At the front of a robot's rubber track, the belt bends round a pair of discs on a fixed axle. Design one disc; it serves at either end of the axle.

Axial positions are in mm from the track's middle:

- Belt: inner face 64 from the axle's centre, edge at 75
- Belt's lugs: out to 51, with tips passing 48 from the axle's centre
- Arm plate: outer face at 41.2, must not rub
- Two sealed bearings 17 x 35 x 10: from 43.2 to 53.2 and from 63 to 73
- Cover over the outer bearing: 34.85 spigot, 5.5 long, four M4 screws on a 46 circle
- Radial load: up to 2 kN
- Mud and water; low mass matters
- 600 a year

A 128 mm disc meets the belt's inner face. Its 18 mm wide rim starts at 55, which clears the lugs by 4 mm and ends inside the belt's edge.

The rim's middle, at 64, lies between the bearing centres at 48.2 and 68. The outer bearing therefore takes about 80% of the load, or 1.6 kN, and the disc cannot tip. To reach the inner bearing, a 44 mm boss passes under the lug tips and stops 2 mm from the arm plate. A 30 mm lip between the seats locates both outer rings.

For low mass I turn it from 6061-T6 and dish the outer side, leaving a 7 mm web and a 7 mm rim with 3 mm fillets at the web. A 62 mm hub gives the M4 threads 10 mm of depth and seats the cover. Anodising protects it from mud and water.

The part in OpenSCAD (millimetres):

```openscad
// Lower idler. z = 0 is the rim's inner face, 55 from the track's middle, and z points outward.

$fn = 192;
eps = 0.01;

LOWER_D = 128;
PLATE_T = 6;
FRAME_U = 43;
ARM_GAP = 1.8;  // between nested plates: a bush's flange, a shim and the end play
WIDE_U = FRAME_U - (PLATE_T + ARM_GAP);
SEAT_PRESS = 0.015;
WHEEL_BEARING_D = 35;
WHEEL_BEARING_W = 10;
WHEEL_LIP_D = 30;
WHEEL_U = 55;
RIM_W = 18;
RIM_T = 7;
WEB_T = 7;
DISH_R = 3;
HUB_D = 62;
HUB_W = 23.5;
HUB_CAP_PCD = 46;
HUB_BOSS_D = 44;
HUB_GAP = 2;
WHEEL_BEARING_U = WHEEL_U + RIM_W - WHEEL_BEARING_W;
PITCH = 0.7;
CORE = 3.3;
LEAD_IN = 0.5;
HUB_THREAD = [4, 10];  // diameter, depth

d = LOWER_D;
plate = WIDE_U + PLATE_T;

seat = WHEEL_BEARING_D - SEAT_PRESS;
boss = plate + HUB_GAP - WHEEL_U;
outer = WHEEL_BEARING_U - WHEEL_U;
inner = boss + WHEEL_BEARING_W;

function point(corner) = [corner[0] / 2, corner[1]];
function toward(here, to, distance) = here + (to - here) / norm(to - here) * distance;

// Half the section of a turned piece, from corners [diameter, z] or [diameter, z, chamfer].
module section(corners) {
    n = len(corners);
    polygon([
        for (k = [0 : n - 1])
            let (corner = corners[k], here = point(corner))
            for (step = len(corner) > 2 ? [n - 1, 1] : [0])
                step == 0 ? here : toward(here, point(corners[(k + step) % n]), corner[2])
    ]);
}

function pilot_depth(depth) = depth + 3 * PITCH;

// A blind thread along -z, with the tap drill's hole and point below it.
module tapped_hole(d, depth) {
    rotate_extrude()
        section([
            [0, eps], [d, eps], [d, -depth], [CORE, -depth],
            [CORE, -pilot_depth(depth)], [0, -pilot_depth(depth) - 0.3 * CORE]
        ]);
}

// Half the section of the dish, with its floor's corners rounded.
module dish() {
    offset(r = DISH_R) offset(delta = -DISH_R)
        translate([HUB_D / 2, WEB_T])
            square([d / 2 - RIM_T - HUB_D / 2, RIM_W - WEB_T + DISH_R + 1]);
}

difference() {
    rotate_extrude()
        difference() {
            section([
                [seat, boss, LEAD_IN], [HUB_BOSS_D, boss, LEAD_IN], [HUB_BOSS_D, 0],
                [d, 0, 1.5], [d, RIM_W, 1.5], [HUB_D, RIM_W], [HUB_D, HUB_W, LEAD_IN],
                [seat, HUB_W, LEAD_IN], [seat, outer], [WHEEL_LIP_D, outer],
                [WHEEL_LIP_D, inner], [seat, inner]
            ]);
            dish();
        }
    for (a = [45 : 90 : 315])
        rotate([0, 0, a])
            translate([HUB_CAP_PCD / 2, 0, HUB_W])
                tapped_hole(HUB_THREAD[0], HUB_THREAD[1]);
}
```
